At the end of each drone arm, one part must join motor, arm tube and speed controller. Origin: the rotor's axis at the height of the tube's axis, x outboard, z up.

- **Tube:** 25 mm outside, ends at x = -40, with a 3.1 mm locating hole in its -y side at x = -60. Supply leads come out of it.
- **Motor:** flat foot, 56 mm across, at z = 15, with four M3 threads at 45° on a 32 mm circle. Its wires drop through a slot, 14 mm across the arm by 5 mm, at x = -23.
- **Controller:** 50 x 28 mm and 19 mm high, centred at x = -1.5. It is fixed to a flat cover at z = -15, which has M3 holes at x = -36 and 31, y = ±14.5.

Thrust is 88 N upwards, with 2.5 N m of torque about the rotor's axis. Spray must stay off the controller. We build 1,200 a year and can't pay for casting tools.

With no casting tools, I mill a box, open below, and its tube sleeve from one piece of 6061-T6. The box is 88 x 38 x 30 mm.

The controller's bay opens downwards and is 26.5 mm deep, which leaves 7.5 mm above the controller for leads. Its side walls are 2.5 mm. Towards the outer end the bay narrows from 33 to 20 mm, and the two corners left solid hold the outer cover threads. The inner pair sits in the solid behind the bay.

The roof is 3.5 mm thick. The motor's screws go up through it from inside the bay, so they stay under the cover. A 14 x 5 mm slot in the roof matches the motor's.

The motor is vented, and its three 2.5 mm wires fill only 15 of the 40 mm² inside the rubber grommet that lines the slot, so drops could fall through the other 25 onto the controller; mist could also creep in at a bare cover joint. So once the wires are through, the grommet is filled round them with neutral-cure silicone of the alkoxy kind, which doesn't corrode copper; the oxime kind can. The cover is bedded on a thin bead of the same, laid round the bay inside the screws. Whoever opens the cover has to cut that bead and lay a new one.

The tube enters 38 mm into a 25.1 mm bore. A slit along the sleeve's underside and an M3 pinch screw clamp it, and an M3 locating screw at x = -60 fixes its roll. A 19 mm bore leads the supply wires on into the bay. The cross holes are drilled in a jig.

The part in CadQuery (millimetres):

```python
"""Motor mount."""

import math
import cadquery as cq

SIDES = (1, -1)
M3 = 3
M3_CORE = 2.5
M3_CLEAR = 3.4
LEAD_IN = 0.5
TAP_RUN_OUT = 2  # drilled beyond a blind thread
TUBE_PLAY = 0.1
TUBE_D = 25
SLEEVE_D, SLEEVE_W, SLEEVE_FLATS = 32, 31, 29
SLEEVE_BORE = TUBE_D + TUBE_PLAY
CABLE_BORE = 19
PINCH_L, PINCH_W, PINCH_LOW, PINCH_Z = 8, 12, -21, -17.5
SLIT_W, SLIT_L = 2, 21
LOCATE_BACK = 18
MOUNT_IN, MOUNT_OUT, MOUNT_W, MOUNT_H, MOUNT_CORNER = -52, 36, 38, 30, 3
MOUNT_MOUTH, MOUNT_SEAT = -78, -40
MOUNT_ROOF = 3.5
BAY = (-31, 26.5, 33)  # controller bay: from, to, width
BAY_NOSE, BAY_CORNER = (33.5, 20), 4.5
COVER_X = (-36, 31)
COVER_Y = 14.5
COVER_THREAD = 8
COVER_HOLES = [(x, s * COVER_Y) for x in COVER_X for s in SIDES]
MOTOR_PCD = 32
PHASE_X, PHASE_SLOT = -23, (14, 5)  # its grommet is filled with silicone round the wires


def tapped(thread):
    """A blind M3 tapped hole: the thread at its major diameter, and the tap drill's run-out and point beyond it."""
    core = M3_CORE / 2
    tip = thread + TAP_RUN_OUT
    return (
        cq.Workplane("XZ")
        .polyline([(0, 0), (M3 / 2, 0), (M3 / 2, thread), (core, thread), (core, tip), (0, tip + 0.6 * core)])
        .close()
        .revolve(360, (0, 0), (0, 1))
    )


def sleeve():
    """The outside of the sleeve along x: round with flats and a keel, with its pinch lug under the mouth."""
    r, length = SLEEVE_D / 2, MOUNT_IN - MOUNT_MOUTH
    touch = math.atan2(PINCH_LOW, PINCH_W / 2) + math.acos(r / math.hypot(PINCH_W / 2, PINCH_LOW))
    x, y = r * math.cos(touch), r * math.sin(touch)
    mouth = cq.Workplane("YZ", origin=(MOUNT_MOUTH, 0, 0))
    flats = mouth.rect(SLEEVE_W, SLEEVE_FLATS).extrude(length)
    lug = cq.Workplane("XY", origin=(MOUNT_MOUTH, 0, PINCH_LOW)).box(
        PINCH_L, PINCH_W, -SLEEVE_FLATS / 2 - PINCH_LOW, centered=(False, True, False)
    )
    return (
        mouth.moveTo(-x, y)
        .threePointArc((0, r), (x, y))
        .lineTo(PINCH_W / 2, PINCH_LOW)
        .lineTo(-PINCH_W / 2, PINCH_LOW)
        .close()
        .extrude(length)
        .intersect(flats)
        .union(lug)
    )


def bay():
    """The controller bay, open at the underside."""
    start = cq.Workplane("XY", origin=(BAY[0], 0, -MOUNT_H / 2))
    depth = MOUNT_H - MOUNT_ROOF
    main = start.box(BAY[1] - BAY[0], BAY[2], depth, centered=(False, True, False)).edges("|Z").fillet(BAY_CORNER)
    nose = start.box(BAY_NOSE[0] - BAY[0], BAY_NOSE[1], depth, centered=(False, True, False)).edges("|Z").fillet(BAY_CORNER)
    return main.union(nose)


# Tube seat and cable bore
r, through = SLEEVE_BORE / 2, BAY[0] + 1
bore = (
    cq.Workplane("XY")
    .polyline([
        (MOUNT_MOUTH, 0),
        (MOUNT_MOUTH, r + LEAD_IN),
        (MOUNT_MOUTH + LEAD_IN, r),
        (MOUNT_SEAT, r),
        (MOUNT_SEAT, CABLE_BORE / 2),
        (through, CABLE_BORE / 2),
        (through, 0),
    ])
    .close()
    .revolve(360, (MOUNT_MOUTH, 0), (through, 0))
)

# Slit, pinch screw and locating screw; the screws' heads lie on the -y side
slit = (
    cq.Workplane("XY", origin=(MOUNT_MOUTH, 0, PINCH_LOW))
    .slot2D(2 * SLIT_L + SLIT_W, SLIT_W)
    .extrude(-PINCH_LOW - TUBE_D / 2 + 1)
)
pinch = cq.Workplane("XZ", origin=(MOUNT_MOUTH + PINCH_L / 2, 0, PINCH_Z))
pinch_clear = pinch.circle(M3_CLEAR / 2).extrude(PINCH_W)
pinch_thread = pinch.circle(M3 / 2).extrude(-PINCH_W)
locate = cq.Workplane("XZ", origin=(MOUNT_MOUTH + LOCATE_BACK, 0, 0)).circle(M3 / 2).extrude(SLEEVE_D)

phase = cq.Workplane("XY", origin=(PHASE_X, 0, 0)).slot2D(*PHASE_SLOT, angle=90).extrude(MOUNT_H)
motor_holes = cq.Workplane("XY").polarArray(MOTOR_PCD / 2, 45, 360, 4).circle(M3_CLEAR / 2).extrude(MOUNT_H)

mount = (
    cq.Workplane("XY", origin=(MOUNT_IN, 0, -MOUNT_H / 2))
    .box(MOUNT_OUT - MOUNT_IN, MOUNT_W, MOUNT_H, centered=(False, True, False))
    .edges("|Z and >X")
    .fillet(MOUNT_CORNER)
    .union(sleeve())
    .cut(bay())
    .cut(phase)
    .cut(bore)
    .cut(slit)
    .cut(pinch_clear)
    .cut(pinch_thread)
    .cut(locate)
    .cut(motor_holes)
)
cover_hole = tapped(COVER_THREAD)
for x, y in COVER_HOLES:
    mount = mount.cut(cover_hole.translate((x, y, -MOUNT_H / 2)))

result = mount
```
